Design the carrier for a belt-drive motor inside a robot's elbow.

- Datum: a flat shelf in the casting, 10 mm thick, and its front edge. The carrier is fixed to the shelf behind that edge, in an opening 90 mm wide.
- Motor: 60 mm square; its face is 105 mm in front of the edge and its shaft, pointing forward, 44.5 mm above the shelf. Pilot 50 × 3 mm, four M5 screws on a 70 circle. They pass its flange, 8 mm thick, and the carrier, into a loose nut plate 60 mm square and 3 mm thick.
- The belt runs down from the shaft, 134 mm in front of the edge, and pulls with up to 250 N. To tension it the motor must move 1.5 mm up and down.
- Room above the shelf: 78 mm within 33 mm of the middle, 60 mm outside that.
- A small cable connector hangs below, 78 mm in front of the edge, on two M3 screws 43 mm apart, one behind the other. A cover is fastened at the carrier's rear.
- 120 a year.

One leg on the shelf and one upright behind the pulley: that is an angle, so I saw 88 mm lengths of 152.4 × 76.2 × 12.7 mm aluminium angle and mill only the details. If the angle has a fillet in its root, that is milled out square too: the motor's flange sits in this corner, and at its lowest is 0.3 mm above the leg.

The long leg overhangs the shelf. The belt's 250 N at 134 mm makes 33.5 N m at the edge; 88 × 12.7²/6 = 2,365 mm³ gives 14 MPa, which is little for aluminium. With 88 × 12.7³/12 = 15,021 mm⁴ the pulley sinks by 250 × 134³/(3 × 69,000 × 15,021) = 0.19 mm. That is an eighth of the motor's 1.5 mm of rise, and the jack screw takes it up as the tension is set, so the leg is stiff enough.

The upright narrows from 88 to 64 mm below the low part of the roof. Its pilot hole and four screw holes are slots, 3 mm longer than wide, which give the ±1.5 mm of travel. A threaded M5 hole in the long leg takes a jack screw that lifts the motor's flange, so tension is set before the screws are tightened.

Four M6 screws hold the leg to the shelf, with their heads sunk so that the cover slides over them. Small threads in its end and underside take cover and connector.

The model, in FreeCAD:

```python
"""J4 cradle: the carrier for the motor of J4, the robot's fourth axis. The shelf's top is z = 53, its front edge x = 0, and the front is toward -x."""

import math
import FreeCAD as App
import Part
from FreeCAD import Vector

X, Y, Z = Vector(1, 0, 0), Vector(0, 1, 0), Vector(0, 0, 1)
PITCH = {3: 0.5, 4: 0.7, 5: 0.8, 6: 1, 8: 1.25, 10: 1.5, 16: 2}
TAP_DRILL = {3: 2.5, 4: 3.3, 5: 4.2, 6: 5, 8: 6.8, 10: 8.5, 16: 14}
CLEARANCE = {3: 3.4, 4: 4.5, 5: 5.5, 6: 6.6, 8: 9, 10: 11, 16: 17.5}
COUNTERBORE = {3: 6.5, 4: 8, 5: 10, 6: 11, 8: 15, 10: 18, 16: 27}


class Screws:
    """A set of socket screws. Their thread starts at z = 0 of a seat, their heads bear at z = grip."""

    def __init__(self, size, length, grip, points):
        self.size, self.length, self.grip, self.points = size, length, grip, points

    @property
    def thread(self):
        return math.ceil(2 * (self.length - self.grip) + 3 * PITCH[self.size]) / 2

    @property
    def drilled(self):
        return math.ceil(self.thread + 1.5 * PITCH[self.size])


def ring(pcd, count, start=0.0):
    return tuple((pcd / 2 * math.cos(a), pcd / 2 * math.sin(a)) for a in (math.radians(start + 360 * k / count) for k in range(count)))


def seat(origin, normal, x):
    return App.Placement(origin, App.Rotation(x, normal.cross(x), normal, "ZXY"))


ELBOW_RISE = 15
MOTOR_60_PILOT, MOTOR_60_FLANGE, MOTOR_60_PCD = 50, 8, 70
PILOT_DEPTH = 2
BELT_PITCH = 5
J4_BELT = (63, 30, 30)
J4_MOTOR_X = -105
CRADLE_T = 12.7
CRADLE_L = 152.4
CRADLE_H = 76.2
CRADLE_W = 88
SHELF_Z = 53
CRADLE_SHOULDER, CRADLE_CROWN, CRADLE_TOP = 100, 64, 129  # the upright narrows under the casting's roof
CRADLE_END = J4_MOTOR_X - CRADLE_T + CRADLE_L
NOTCH_SEAT, NOTCH_SCREWS = seat(Vector(CRADLE_END, 0, SHELF_Z + 7.5), X, Y), Screws(4, 10, 3, ((-24, 0), (24, 0)))
MOTOR_60_SCREWS = Screws(5, 25, MOTOR_60_FLANGE + CRADLE_T, ring(MOTOR_60_PCD, 4, 45))  # through slots in the cradle, into the nut plate
JACK_SCREW = Screws(5, 16, 0, ((J4_MOTOR_X + MOTOR_60_FLANGE / 2, 0),))  # lifts the motor, and so tightens the belt
CRADLE_SCREWS = Screws(6, 16, 6.5, tuple((x, y) for x in (6, 26) for y in (-36, 36)))  # sunk, so that the cover slides on over them
BREAK_SEAT = seat(Vector(-78, -20, SHELF_Z), Vector(0, 0, -1), X)
BREAK_SCREWS = Screws(3, 10, 3, ((-21.5, -11), (21.5, -11)))
BELT_SLACK = 3


def slot(length, d, at=(0, 0)):
    (x, y), half, r = at, length / 2, d / 2
    a, b = Vector(x - half, y - r, 0), Vector(x + half, y - r, 0)
    c, e = Vector(x + half, y + r, 0), Vector(x - half, y + r, 0)
    return Part.Wire([
        Part.LineSegment(a, b).toShape(),
        Part.Arc(b, Vector(x + half + r, y, 0), c).toShape(),
        Part.LineSegment(c, e).toShape(),
        Part.Arc(e, Vector(x - half - r, y, 0), a).toShape(),
    ])


def bore(d, z0, z1, on, points):
    """Round holes from z0 up to their mouth at z1."""
    axis = on.Rotation.multVec(Z)
    return [Part.makeCylinder(d / 2, z1 - z0, on.multVec(Vector(x, y, z0)), axis) for x, y in points]


def tap(screws, on, through=0.0):
    """Tapped holes below a seat: blind with the drill's point, or through so deep."""
    if through:
        return bore(screws.size, -through - 1, 1, on, screws.points)
    core, drilled = TAP_DRILL[screws.size] / 2, screws.drilled
    point = 0.6 * core
    axis = on.Rotation.multVec(Z)
    holes = bore(screws.size, -screws.thread, 1, on, screws.points)
    holes += bore(2 * core, -drilled, 0, on, screws.points)
    holes += [Part.makeCone(0, core, point, on.multVec(Vector(x, y, -drilled - point)), axis) for x, y in screws.points]
    return holes


def clear(screws, on, sunk):
    """Clearance holes above a seat, with counterbores so high above the heads' face."""
    holes = bore(CLEARANCE[screws.size], -PILOT_DEPTH, screws.grip, on, screws.points)
    return holes + bore(COUNTERBORE[screws.size], screws.grip, screws.grip + sunk, on, screws.points)


def belt_span(belt):
    """The distance between the two pulleys of a belt."""
    teeth, big, small = belt
    free, step = BELT_PITCH * (teeth - (big + small) / 2), BELT_PITCH * (big - small) / math.pi
    return (free + math.sqrt(free**2 - 2 * step**2)) / 4


J4_MOTOR = seat(Vector(J4_MOTOR_X, 0, ELBOW_RISE + belt_span(J4_BELT)), Vector(-1, 0, 0), Z)
SHELF = seat(Vector(0, 0, SHELF_Z), Z, X)


def cradle_outline():
    """What is left of the upright, seen from the motor's shaft."""
    half, crown, neck = CRADLE_W / 2, CRADLE_CROWN / 2, CRADLE_SHOULDER + 11
    side = [(half + 2, SHELF_Z - 2), (half + 2, CRADLE_SHOULDER - 2), (crown, neck), (crown, CRADLE_TOP)]
    points = side + [(-y, z) for y, z in side[::-1]]
    start = J4_MOTOR_X - CRADLE_T - 1
    wire = Part.makePolygon([Vector(start, y, z) for y, z in points + points[:1]])
    body = Part.Face(wire).extrude(Vector(CRADLE_L + 2, 0, 0))
    for height, r in ((neck, 8), (CRADLE_TOP, 6)):
        corners = [
            e for e in body.Edges
            if abs(abs(e.CenterOfMass.y) - crown) < 1e-3 and abs(e.CenterOfMass.z - height) < 1e-3
        ]
        body = body.makeFillet(r, corners)
    return body


def cradle_slots():
    """The motor's pilot and its screws slide in these."""
    return [slot(BELT_SLACK, MOTOR_60_PILOT), *(slot(BELT_SLACK, CLEARANCE[MOTOR_60_SCREWS.size], at) for at in MOTOR_60_SCREWS.points)]


x, z = J4_MOTOR_X - CRADLE_T, SHELF_Z
angle = [(x, z), (CRADLE_END, z), (CRADLE_END, z + CRADLE_T), (J4_MOTOR_X, z + CRADLE_T), (J4_MOTOR_X, z + CRADLE_H), (x, z + CRADLE_H)]

# a length of angle that carries the J4 motor
profile = Part.makePolygon([Vector(px, -CRADLE_W / 2, pz) for px, pz in angle + angle[:1]])
cradle = Part.Face(profile).extrude(Vector(0, CRADLE_W, 0))
cradle = cradle.common(cradle_outline())

cuts = []
for wire in cradle_slots():
    tool = Part.Face(wire).extrude(Vector(0, 0, CRADLE_T + 2)).translated(Vector(0, 0, -1))
    cuts.append(tool.transformed(J4_MOTOR.toMatrix()))
cuts += clear(CRADLE_SCREWS, SHELF, sunk=CRADLE_T)
cuts += tap(NOTCH_SCREWS, NOTCH_SEAT)
cuts += tap(JACK_SCREW, seat(Vector(0, 0, SHELF_Z), Vector(0, 0, -1), X), through=CRADLE_T)
cuts += tap(BREAK_SCREWS, BREAK_SEAT, through=CRADLE_T)
for tool in cuts:
    cradle = cradle.cut(tool)

result = cradle.removeSplitter()
Part.show(result)
```
